A bandsaw's lower door is a folded steel pan, open at top and bottom, and this part closes either end against sawdust and stiffens the edge there. Taking the middle of the pan's width, its end edge and its rear plane as datum, the side walls' inner faces stand at ±282.75 mm, the front's inner face lies 33 mm ahead of the rear plane, and 2 mm thick returns, flush with that plane, reach inwards to ±264.75 mm; all inside bends have a radius of 2 mm. The frame's face is 5 mm behind the rear plane and the machine's base 6 mm below the lower end, so nothing may stand far out of the pan, and with two in each saw 1,000 are needed a year.

Closing the pan needs a plate across the end; stiffening it needs a second leg. One L-shaped piece of 2 mm DC01, laser-cut and folded once, does both, and it welds well to a pan of similar sheet.

The plate is 564.9 mm wide, which leaves 0.3 mm at each side, and its 2 mm corner radii clear the pan's inside bends. At the full 565.5 mm between the side walls it would have no clearance, and a pan folded slightly narrow wouldn't take it. At each rear corner, beside the lip, the plate runs on in an ear 17.5 mm long, which stops 2.5 mm ahead of the rear plane and so 0.5 mm short of the return. A plate cut off straight, 5 mm ahead of that plane, would clear the returns' bends too, but would leave a slot 3 mm wide and about 18 mm long at each return and let sawdust through. A slit 0.5 mm wide parts each ear from the lip's bend, so the ear stays flat when the lip is folded. The weld to the pan runs along the side walls and the returns and over the slits, and closes these gaps.

The lip is 20 mm high and flush with the returns, which gives the door a continuous rear border. It is 528.9 mm long and leaves 0.3 mm to each return, enough to drop in without filing and small enough to weld over.

The piece is symmetrical about its middle. Turned over, it closes the other end, so one blank and one bending set-up serve both.

The part in OpenSCAD (millimetres):

```openscad
// Lower door end. Closes the pan at top and bottom.
// x = 0 is the middle of its width, z = 0 its outer face, with +z into the pan;
// y = 0 is the hinge pin's axis, 2.5 behind the pan's rear plane.

$fn = 96;

SIDE = 306;
HINGE_X = -266;
DOOR_GAP = 5;
DOOR_D = 35;
DOOR_T = 2;
DOOR_LIP = 20;
DOOR_W = SIDE - HINGE_X;
// from the hinge pin
DOOR_BACK = -DOOR_GAP / 2;
DOOR_FRONT = -DOOR_GAP / 2 - DOOR_D;
DOOR_EDGE = 2.5;

half = (DOOR_W - DOOR_EDGE) / 2;
half_lip = half - DOOR_LIP - 0.3;
front = DOOR_FRONT + DOOR_T;
bend = [DOOR_BACK - 2 * DOOR_T, 2 * DOOR_T];  // centre of the bend, in y and z
eps = 0.01;

module oblong(u, v, r) {
    offset(r = r) offset(delta = -r)
        translate([u[0], v[0]])
            square([u[1] - u[0], v[1] - v[0]]);
}

// The area in front of and above one face of the bent sheet; r is that face's bend radius.
module within_bend(r, over = 0) {
    hull() {
        translate(bend) circle(r);
        polygon([
            [front - over, bend[1] - r],
            [bend[0] + r, DOOR_LIP + over],
            [front - over, DOOR_LIP + over]
        ]);
    }
}

// The section of the bent sheet.
module folded() {
    difference() {
        within_bend(2 * DOOR_T);
        within_bend(DOOR_T, eps);
    }
}

union() {
    linear_extrude(DOOR_T)
        difference() {
            oblong([-(half - DOOR_T - 0.3), half - DOOR_T - 0.3], [front, DOOR_BACK - DOOR_T - 0.5], DOOR_T);
            // Room for the lip's bend, and a slit of 0.5 between it and the ear at each end.
            translate([-half_lip - 0.5, DOOR_BACK - 2 * DOOR_T - 1])
                square([2 * half_lip + 1, DOOR_T + 1]);
        }

    rotate([90, 0, 90])
        linear_extrude(2 * half_lip, center = true)
            folded();
}
```
